When a vacuum gate valve locks, 30 balls of 7.938 mm press this part against the flange opposite the seat, with up to 313 N each. Heights are from the valve's middle plane: the flange face is at 11.5 mm and spans diameters 202 to 242 mm, the locked balls' tops are at 8.54 mm on a 100 mm radius, centred 5.75 mm from the port axis toward the nose, the ball cage's top is at 4.9 mm, and a 198 mm spring plate, 1.2 mm thick, rests on the part with tongues that dip through its middle out to a radius of 91 mm. To unlock, the balls move 9.5 mm toward the service opening and the part must drop 0.7 mm, then be carried along by them; the body's rails leave 248 mm between their upper lips and 244 mm between the lower ones, and the pack must not fit upside down (600 a year, 150 °C, 1e-7 mbar).

This ring needs two levels for each ball: one that holds it against the flange and one that lets it drop. Each track has a long level land and, at its end, a ramp that falls 0.7 mm within 2.6 mm. The load cannot push a ball off the level land. The ramp steepens to 30°, so once the balls lie in the deep ends they act as a detent and take the ring with them.

The ring is turned from 304, and a ball cutter of 8 mm then mills the tracks, which fit closely round the 7.938 mm balls. It is 5.8 mm thick and stays 0.1 mm off the cage when dropped.

A recess 1.3 mm deep holds the spring plate 0.1 mm below the face, so the plate too passes under the flange after a drop of only 0.7 mm. The 184 mm bore clears the tongues by 1 mm. The outside is 245 mm: it passes the upper lips but not the lower ones, so the pack goes in only one way up.

The model, in CadQuery:

```python
"""Counter ring."""

from math import cos, radians, sin
import cadquery as cq

SEAT_Z = 11.5
PACK_Z = 0.6  # middle of the ball guide
GUIDE_T = 8.6
BALL_D = 7.938
BALL_R, BALL_PLACES = 100, 32  # each ball carries 95 N from the squeezed seal alone, up to 313 N with gas pressure on the gate
TRACK_D, LAND, OVERRUN = 8, 1.5, 1  # LAND: the gate's level track ahead of a locked ball, here it is LOCK - COUNTER_RAMP; OVERRUN: level track behind the ball
GATE_RAMP = 8
COUNTER_RAMP, COUNTER_LIFT = 2.6, 0.7  # short and steep: the detent that carries the pack along
LOCK = GATE_RAMP + LAND
TRACK_Z = BALL_D - TRACK_D / 2  # from the middle of the pack to a track's centre line
COUNTER_D, COUNTER_BORE, COUNTER_BACK = 245, 184, PACK_Z + GUIDE_T / 2 + COUNTER_LIFT + 0.1
SPRING_D, SPRING_T = 198, 1.2
SPRING_Z = SEAT_Z - SPRING_T - 0.1
BLOCK_W = 18


def circle_of(radius, count, start=0):
    return [(radius * cos(radians(start + k * 360 / count)), radius * sin(radians(start + k * 360 / count))) for k in range(count)]


BALLS = [(x, y - LOCK / 2 - OVERRUN) for x, y in circle_of(BALL_R, BALL_PLACES) if abs(x) > BLOCK_W / 2]


def turned(*points):
    """A profile of (radius, z), revolved about z."""
    return cq.Workplane("XZ").polyline(points).close().revolve(360, (0, 0, 0), (0, 1, 0))


def ball_track(ramp, lift):
    """What a ball cutter leaves below its centre line: a level land under the locked ball, then an arc down to the deep end."""
    path = (
        cq.Workplane("YZ")
        .moveTo(-OVERRUN, 0)
        .lineTo(LOCK - ramp, 0)
        .tangentArcPoint((LOCK, -lift), relative=False)
    )
    track = cq.Workplane("XZ", origin=(0, -OVERRUN, 0)).circle(TRACK_D / 2).sweep(path)
    for end in track.faces("%PLANE").vals():
        plane = cq.Plane(end.Center(), end.normalAt().cross(cq.Vector(1, 0, 0)), cq.Vector(1, 0, 0))
        track = track.union(cq.Workplane(plane).sphere(TRACK_D / 2, angle3=180))
    return track


seat = SPRING_D / 2 + 0.15
ring = turned(
    (COUNTER_BORE / 2, COUNTER_BACK),
    (COUNTER_D / 2, COUNTER_BACK),
    (COUNTER_D / 2, SEAT_Z),
    (seat, SEAT_Z),
    (seat, SPRING_Z),
    (COUNTER_BORE / 2, SPRING_Z),
)
track = ball_track(COUNTER_RAMP, COUNTER_LIFT).rotate((0, 0, 0), (0, 1, 0), 180).val()
tracks = (
    cq.Workplane("XY", origin=(0, 0, PACK_Z + TRACK_Z))
    .pushPoints(BALLS)
    .eachpoint(lambda loc: track.moved(loc), True)
)

result = ring.cut(tracks)
```
